Two disc brushes hang under the deck of a sweeper, each from a fixed mast. The mast is fixed to the deck and carries the pivot on which the brush arm rises and falls.

Datum: the pivot's axis.
- Deck underside: 205 mm above.
- Pivot pin: 16 mm, in two flanged plastic bushes, 18 mm outside, 12 long, with flanges 1 mm thick.
- Two lift levers run beside the mast, 32.6 mm apart.
- A stop plate is welded under the mast, its top face 30 mm below the axis. Lugs for the actuator are welded to the mast's sides.
- The arm points 46° ahead of straight sideways.
- Worst load: the disc catches a kerb and takes 2,500 N rearward, 360 mm below the deck and 175 mm outboard of the mast.
- Wet and salty. 200 a year.

The levers leave 32.6 mm. Less two bush flanges, a 30 mm thick bar fits with 0.6 mm of play. I take bright drawn flat bar of 40 × 30 in S235, which is sold in that size and welds without care. Hot-rolled bar may be 1 mm over in thickness and would jam between the levers.

The kerb load bends it both ways at the deck. Along the arm, 1,800 N × 0.36 m on 8,000 mm³ gives 81 MPa. Across it, 1,740 N × 0.36 m on 6,000 mm³ gives 104 MPa. Together that is 185 MPa at the corner, below the yield of 225 at this thickness. The disc's offset adds 440 N·m of twist, but its 53 MPa peaks mid-face, where bending is lower.

The bar is sawn 235 mm long: 205 to the deck and 30 below the pivot for the stop plate. The 18 mm bush seat runs right through and leaves 11 mm on each side. It is reamed after welding, since the heat from the lugs would pull it out of line.

The model, in CadQuery:

```python
"""Inner mast."""

import cadquery as cq

SILL_Z = 450
LIFT_Z = 305
BAR = (40, 30)  # width, and thickness along the pin
BUSH_D = 18
MAST_FOOT = 30
BEAM = (40, 60, 3)
RAIL_TOP = SILL_Z + BEAM[1]

foot = MAST_FOOT
length = RAIL_TOP - LIFT_Z

bar = (
    cq.Workplane("XY", origin=(0, 0, -foot))
    .box(*BAR, foot + length, centered=(True, True, False))
    .faces("<Y")
    .workplane(origin=(0, 0, 0))
    .hole(BUSH_D)
)

result = bar
```
